- Anchors the end of a sensing cord to a fingertip.
- Fingertip: 14 mm thick, up to 2 mm more on some wearers. The last joint is at least 21 mm behind the tip.
- The front edge sits 4.5 mm behind the tip; stay 3 mm clear of the joint.
- Cord: 1 mm thick, along the back of the finger, stitched down beneath this part. It pulls about 1.24 N toward the knuckle at full curl.
- Must not slide on bare skin, and must open fully by hand.
- At most 5 mm above the back of the finger.
- Closed by hook tape, a separate part sewn to the outside: 1 mm high, 10 mm wide and 20 mm long, ending 1.5 mm short of the inner end.
- Four per glove, 80 a year.

Friction has to hold 1.24 N, so width matters most. Between the front edge and the joint's clearance there is 13.5 mm; I take 12. Round a 14 mm finger that gives π × 14 × 12 = 530 mm². At a friction of 0.5 the cuff must press with 2.5 N, or 4.7 kPa, about 35 mmHg. That is firm, and the cuff must be closed that tightly from the start, so an hour's wear needs a trial.

The fabric is 0.5 mm thick, so it follows the small radius. It is laser-cut flat and wrapped on a form with a ridge for the cord. The outer end steps over 1 mm hook tape and covers about 16 mm of it. A finger 2 mm thicker takes 6 mm of that and leaves 10.

CAD program (CadQuery, mm):

```python
"""Fingertip cuff, as closed on the finger. The origin is on the finger's axis at the middle of the cuff's width, 10.5 mm behind the tip.
X points to the tip and Z out of the back of the finger. Angles start at the thumb's side (+Y) and pass over the back."""

import math
import cadquery as cq

CUFF_W = 12
CUFF_T = 0.5
CUFF_BORE = {"Little": 14, "Ring": 14, "Middle": 14, "Index": 14, "Thumb": 17}
CORD_D = 1
CUFF_HOOKS, CUFF_LAP_END = (195, 350), 225  # 16 mm of lap, so a cuff closes on 9 mm more girth; under the finger
HOOK_H = 1
STEP_R, STEP_PAST = 3, 20  # where the outer end climbs on to the hooks, so many degrees past the inner end
STRIP_END, STRIP_CORNER = 1.5, 1


def polar(centre, r, angle):
    angle = math.radians(angle)
    return centre[0] + r * math.cos(angle), centre[1] + r * math.sin(angle)


def wrap(rolls, start, end):
    """A strip drawn taut, counter-clockwise, round rolls (centre, radius): its bends as (centre, radius, from, to)."""
    angles = [start]
    for (a, ra), (b, rb) in zip(rolls, rolls[1:]):
        dx, dy = b[0] - a[0], b[1] - a[1]
        normal = math.degrees(math.atan2(dy, dx) - math.acos((ra - rb) / math.hypot(dx, dy)))
        angles.append(angles[-1] + (normal - angles[-1]) % 360)
    angles.append(angles[-1] + (end - angles[-1]) % 360)
    return [(c, r, a, b) for (c, r), a, b in zip(rolls, angles, angles[1:])]


def strip_section(plane, bends, t, ends):
    """The section of a wrapped strip of thickness t, with a flat of length ends at either end."""
    c, r, a, _ = bends[0]
    section = plane.moveTo(*polar(polar(c, r, a), ends, a - 90))
    for c, r, a, b in bends:
        section = section.lineTo(*polar(c, r, a)).threePointArc(polar(c, r, (a + b) / 2), polar(c, r, b))
    section = section.lineTo(*polar(polar(c, r, b), ends, b + 90))
    section = section.lineTo(*polar(polar(c, r + t, b), ends, b + 90))
    for c, r, a, b in reversed(bends):
        r += t
        section = section.lineTo(*polar(c, r, b)).threePointArc(polar(c, r, (a + b) / 2), polar(c, r, a))
    return section.lineTo(*polar(polar(c, r, a), ends, a - 90)).close()


def step_roll(centre, r, t, angle):
    """The small bend by which a strip comes down from its lap of radius r."""
    return polar(centre, math.hypot(r - STEP_R, 1.2 * t), angle), STEP_R


def ring_bends(bore, t, ridge_d, hooks, lap_end):
    """A finger band: lap, step, thumb's side, ridge over the guide or cord, and the side that carries the hooks."""
    r, centre = bore / 2, (0, 0)
    lap_r = r + t + HOOK_H
    rolls = [(centre, lap_r), step_roll(centre, lap_r, t, hooks[1] + STEP_PAST), (centre, r), ((0, r + ridge_d / 2), ridge_d / 2), (centre, r)]
    return wrap(rolls, lap_end, hooks[1])


def cuff_bends(digit):
    return ring_bends(CUFF_BORE[digit], CUFF_T, CORD_D, CUFF_HOOKS, CUFF_LAP_END)


bends = cuff_bends("Middle")
t = CUFF_T
width = CUFF_W
ends = STRIP_END
corner = STRIP_CORNER

result = (
    strip_section(cq.Workplane("YZ", origin=(-width / 2, 0, 0)), bends, t, ends)
    .extrude(width)
    .edges("%LINE")
    .filter(lambda edge: abs(edge.Length() - t) < 1e-6)
    .fillet(corner)
)
```
